- Shaft end for the undriven end of a flail rotor turning at 2,000 rpm.
- Drum: tube with a 170 mm bore, into which the part is welded. Datum: the tube's end face; distances run outward.
- The housing's end plate stands from 20 to 36 mm, with a slot 64 mm wide that the shaft must pass.
- Bearing: 60 mm bore, locked by a collar, middle at 60 mm, outer end at 98 mm.
- Load: about 20 kN at the bearing, from the rotor's weight and one lost flail, rotating with the shaft. No torque leaves at this end.
- The seat must run true with the one at the far end after welding.
- Dust, wet crop, wound-up stalks.
- 50 a year.

Welding decides the material: S355 bar welds readily to the tube, and the stress allows it. From the shoulder to the bearing's middle is 45 mm, so 20 kN bends the 60 mm shaft with 0.9 kN m. Over 21.2 cm³ that is 42 MPa, which is moderate, and only the weight's small share of it reverses every turn.

A plug 80 mm long centres the part in the tube's bore and keeps it square. The bore of a cold-drawn tube this wide can be several tenths of a millimetre off either way, so a plug of a fixed 169.9 mm, made for a bore of exactly 170 mm, might not go in, or might sit loose. Each tube is therefore measured first, at the narrowest place in the 85 mm that the plug reaches in. The plug is turned 0.1 mm smaller than that, and the part is marked to stay with its tube. The model takes the measured bore as `TUBE_BORE`; at the nominal 170 mm, which it shows, the plug is 169.9 mm across. The plug sits 5 mm inside the tube, which leaves a groove for the weld.

An 84 mm neck then steps down to 60 mm at 15 mm, so the thick part stops 5 mm short of the end plate and only the slim shaft has to pass the slot. The shaft ends at 114 mm, 16 mm beyond the bearing.

It is turned from bar in one piece. The seat is ground after welding, in line with the far end, because weld shrinkage would spoil any earlier finish.

The model, in OpenSCAD:

```openscad
// Journal.

$fn = 192;

MULCHER_X = 1480;
// cold-drawn tube, EN 10305-1, whose bore centres the journals
TUBE_D = 190;
TUBE_WALL = 10;
TUBE_L = 2920;
JOURNAL_D = 60;
JOURNAL_END = 1574;
PLUG_T = 80;
TUBE_BORE = TUBE_D - 2 * TUBE_WALL;  // nominal; for each part, put in its own tube's bore, measured at the narrowest
SHOULDER_R = 42;
CHAMFER = 1;

// A journal whose plug is welded into the tube; z = 0 is the tube's end.
module stub_profile(diameter = JOURNAL_D) {
    plug = TUBE_BORE / 2 - 0.05;
    end = JOURNAL_END - TUBE_L / 2;
    shoulder = MULCHER_X - TUBE_L / 2 - 5;
    c = CHAMFER;

    polygon([
        [0, -PLUG_T - 5],
        [plug - c, -PLUG_T - 5],
        [plug, -PLUG_T - 5 + c],
        [plug, -5 - c],
        [plug - c, -5],
        [SHOULDER_R, -5],
        [SHOULDER_R, shoulder - c],
        [SHOULDER_R - c, shoulder],
        [diameter / 2, shoulder],
        [diameter / 2, end - c],
        [diameter / 2 - c, end],
        [0, end]
    ]);
}

rotate_extrude()
    stub_profile();
```
